Small outrunner motor, 80,000 a year: design the ring that closes the magnetic circuit behind the rotor's magnet and carries that magnet.

Datum is the shoulder of the rotor's cap, z positive toward the propeller. The cap has a spigot 11.95 in diameter that reaches down to z = -1, and the ring hangs on it. Below the spigot comes a twelve-pole ring magnet, 11.86 outside, 10.9 inside, down to z = -3.3. The stator's coils reach down to z = -3.9 and should be covered. The motor's foot, with leads crossing it, lies at z = -6.9.

Mean flux density at the magnet's bore is 0.6 T. Speed is up to 45,000 rpm, so mass and runout count. Damp room air must not rust it.

Flux from half a pole has to pass sideways through the wall. Half a pole is π × 10.9 / 24 = 1.43 mm of arc at 0.6 T, so a 0.55 mm wall carries 0.6 × 1.43 / 0.55 = 1.6 T. Mild steel bears that. A 0.35 mm wall would need 2.4 T and saturate, and a thicker one only adds mass at the rim.

The bore is 11.9 mm. It is 0.05 mm tight on the spigot and leaves 0.02 mm a side for the magnet's glue. With the wall, the outside is 13 mm. A height of 4 mm covers spigot, magnet and coils, and stays well above the leads.

At 45,000 rpm the rim runs at 29 m/s, and its own hoop stress is 7,850 × 29² = 7 MPa, which is slight.

I turn it inside and out from S235 tube in one clamping, so that both faces run true to each other. Chrome plating keeps off rust.

CAD program (build123d, mm):

```python
"""Rotor flux ring. z = 0 is its lower end; the cap's shoulder, the brief's datum, lies at z = 4."""

from functools import cache
from build123d import *

BELL_D = 13
RING_T, RING_H = 0.55, 4  # the wall carries the magnets' flux at about 1.6 T
RING_ID = BELL_D - 2 * RING_T


def ring(outside, inside, height, edge=0.0):
    with BuildPart() as part:
        with BuildSketch():
            Circle(outside / 2)
            Circle(inside / 2, mode=Mode.SUBTRACT)
        extrude(amount=height)
        if edge:
            chamfer([e for e in part.edges().filter_by(GeomType.CIRCLE) if e.radius > inside / 2 + 0.01], edge)
    return part.part


@cache
def make_flux_ring():
    return ring(BELL_D, RING_ID, RING_H)


result = make_flux_ring()
```
